This part closes the slipping clutch in a robot joint's brake and carries the pivot of the brake's release lever. Dimensions are from the brake's axis and the housing's floor; the pivot lies at 180°.

- A wave spring, 63 to 70.8 mm in diameter, must be held down level with the floor, where it pushes back with 85 N.
- Four M3 threads in the floor lie on a 94 mm circle at 15°, 105°, 195° and 285°.
- A moving plate with bosses reaching 56 mm across passes through the middle.
- The lever has two arms whose inner faces are 63.8 mm apart. They turn on a 2 mm pin, 32.5 mm from the axis and 6.9 mm above the floor. A bridge joins them over the pin, with its underside 9.8 mm above the floor and inner bend radii of 1.2 mm. It reaches 2.4 mm outward past the pin, and that edge dips as the lever rocks by 3.5° when the brake engages.
- The surrounding wall is 108 mm across.
- 300 a year.

One piece of 1 mm stainless sheet does both jobs. It is laser cut and gets two bends, so no separate pivot block has to be made and aligned.

A flat ring covers the spring. Its 63 mm opening matches the spring's inside diameter and leaves the moving bosses 3.5 mm all round. Outside it is 77 mm across. Four ears, 16 mm wide, reach out to the screws, which share the 85 N at about 21 N each.

Two lugs, 6 mm wide, are bent up on a strip that crosses the ring at the pivot. Their outer faces stand 63.4 mm apart, 0.2 mm inside each lever arm. The pin holes are 2.1 mm, with 1.8 mm of height above their centre. The inner bend radius equals the sheet's thickness.

The bends between the lever's arms and its bridge limit that height. With 2.3 mm, the lugs' square top corners would leave 0.04 mm of side play with the brake released, and reach 0.05 mm into the bends with it engaged. The lever could jam there and keep the brake from engaging fully. The 1.8 mm give at least 0.17 mm of side play and leave 0.75 mm of metal over the holes.

CAD program (FreeCAD, mm):

```python
"""Large preload plate."""

import FreeCAD as App
import Part
from FreeCAD import Vector

CLEAR = {2: 2.4, 2.5: 2.9, 3: 3.4, 4: 4.5, 6: 6.6, 10: 11}


class Large:
    """Sizes of the base, shoulder and elbow joint, whose gear is size 25. Those in _r are radii."""
    # Brake, encoders and boards
    pillar_r, plate_r = 47, 34
    ear_w = 16


EAR_ANGLE = 45
LEVER_ANGLE = 30
SHEET = 1
LEVER_T = 1.2
PIVOT_Z = 6.9
PIVOT_D = 2
PIVOT_INSET = 1.5
Z_AXIS = Vector(0, 0, 1)


def block(x, half_y, z, height, radius):
    """A block 6 wide around x, with its two lower edges along x rounded."""
    box = Part.makeBox(6, 2 * half_y, height, Vector(x - 3, -half_y, z))
    lower = [e for e in box.Edges
             if abs(e.CenterOfMass.z - z) < 0.01 and abs(e.CenterOfMass.y) > half_y - 0.01]
    return box.makeFillet(radius, lower)


def circle_of(shape, count):
    return [shape.rotated(Vector(), Z_AXIS, 360 * k / count) for k in range(count)]


def arm_y(s):
    """The middle of the lever's arms, and the pivot's distance from the axis."""
    return s.plate_r - PIVOT_INSET


s = Large

lug = arm_y(s) - LEVER_T / 2 - 0.2

ear = Part.makeBox(17.5, s.ear_w, SHEET, Vector(s.pillar_r - 5 - 17.5 / 2, -s.ear_w / 2, 0))
ear = ear.makeFillet(3.5, [e for e in ear.Edges if e.BoundBox.ZLength > SHEET / 2])
screw_hole = Part.makeCylinder(CLEAR[3] / 2, SHEET + 2, Vector(s.pillar_r, 0, -1))

plate = Part.makeCylinder(s.plate_r + 4.5, SHEET)
plate = plate.multiFuse(circle_of(ear, 4)).removeSplitter()
plate = plate.cut(circle_of(screw_hole, 4))
plate = plate.rotated(Vector(), Z_AXIS, EAR_ANGLE - LEVER_ANGLE)

# bend reliefs; in this size they lie outside the ring and cut nothing
for y in (lug + 2, -lug - 2):
    plate = plate.cut(Part.makeBox(8.4, 9, SHEET + 2, Vector(-arm_y(s) - 4.2, y - 4.5, -1)))

top = PIVOT_Z + 1.8  # stays clear of the bends between the lever's arms and its bridge
lugs = block(-arm_y(s), lug, 0, top, 2 * SHEET)
lugs = lugs.cut(block(-arm_y(s), lug - SHEET, SHEET, top, SHEET))
plate = plate.fuse(lugs).removeSplitter()

bore = Part.makeCylinder(s.plate_r - 2.5, top + 2, Vector(0, 0, -1))
pivot_hole = Part.makeCylinder(PIVOT_D / 2 + 0.05, 2 * lug + 2,
                               Vector(-arm_y(s), -lug - 1, PIVOT_Z), Vector(0, 1, 0))
plate = plate.cut(bore).cut(pivot_hole)

result = plate.removeSplitter()
Part.show(result)
```
